- Closes the bottom of a drone motor's bearing housing and carries the angle sensor's board.
- Datum: motor axis, top of the mounting plate; up is plus.
- Plate: 6 mm thick, 52.6 mm hole. It holds the cap up in the housing.
- Housing bore: 54.97 mm, above 0.
- Bearing's outer ring: starts at 8. A wave spring, 49.4 to 54.6 mm across, of 0.5 mm strip and 2.3 mm high when free, fills the 2 mm below it.
- Turning parts: a 45 mm locknut down to −1, the shaft's 30 mm end down to −2, and a 6 mm magnet down to −4.
- Board: 50 mm round, top face at −7, two M3 screws at (0, ±21).
- A radial M4 screw enters along +x at height 3.8, its tip at radius 25; it must fix the cap's angle.
- Load: 100 N down in a hard landing. Damp air. 120 a year.

One turned piece can press the spring, centre the motor and hold the board, so the sensor stays true to the shaft. I turn it from 6061 bar.

The upper rim is 54.9 mm outside and 49 mm inside. It slides into the housing, gives the spring its seat at height 6, and clears the 45 mm locknut by 2 mm all round. Below the datum it steps down to a 52 mm pilot that drops through the plate. The step rests on the plate's edge, which pushes the cap up.

The floor lies at −3, 2 mm under the locknut, and is 4 mm thick for the board's M3 threads. A 34 mm hole leaves the magnet in view of the sensor, and clears the shaft's end by 2 mm all round.

Those 2 mm under the locknut are for the hard landing. A hot aluminium housing can lose its grip on the bearing's ring; the spring goes flat at about 60 N, so 100 N can drop the shaft by 1.5 mm. With only 1 mm there, the turning locknut would strike the floor; with 2 mm it stays 0.5 mm clear. The board's screws may reach no further than 4 mm into the floor. Through a 1.6 mm board, M3x6 screws would stand 0.4 mm out of it, 0.1 mm from the dropped locknut, so I ask the board's designer for M3x5.

A notch 4.1 mm wide and 4.5 mm deep, open at the top, takes the radial screw with 0.1 mm of play.

CAD program (CadQuery, mm):

```python
"""Bearing cap. The motor's pilot in the mounting plate, which presses it and the wave spring against the bearing's outer ring. Its notch clocks the angle sensor's board to the housing"""

import cadquery as cq

LEAD_IN = 0.5
EDGE = 0.3
BEARING_OD = 55
OUTER_RING_ID = 48
CAP_PILOT, CAP_BORE, CAP_FOOT, CAP_FLOOR, CAP_TOP = 52, 34, -7, -3, 6        # the floor clears the locknut even with the spring pressed flat
CAP_NOTCH = (4.1, 4.5)
ENCODER_HOLES = [(0, -21), (0, 21)]

CAP_R = BEARING_OD / 2 - 0.05
CAP_TAIL = [(CAP_PILOT / 2 - LEAD_IN, CAP_FOOT), (CAP_PILOT / 2, CAP_FOOT + LEAD_IN), (CAP_PILOT / 2, 0), (CAP_R, 0)]
CAP_NOSE = [(CAP_R, CAP_TOP - EDGE), (CAP_R - EDGE, CAP_TOP)]
CAP_INSIDE = [(OUTER_RING_ID / 2 + 0.5, CAP_TOP), (OUTER_RING_ID / 2 + 0.5, CAP_FLOOR), (CAP_BORE / 2, CAP_FLOOR), (CAP_BORE / 2, CAP_FOOT)]

width, depth = CAP_NOTCH
notch = (
    cq.Workplane("XY", origin=(0, 0, CAP_TOP - depth))
    .box(BEARING_OD, width, depth, centered=(False, True, False))
)

cap = (
    cq.Workplane("XZ")
    .polyline(CAP_TAIL + CAP_NOSE + CAP_INSIDE)
    .close()
    .revolve(360, (0, 0, 0), (0, 1, 0))
    .copyWorkplane(cq.Workplane("XY"))
    .pushPoints(ENCODER_HOLES)
    .hole(3)
    .cut(notch)
)

result = cap
```
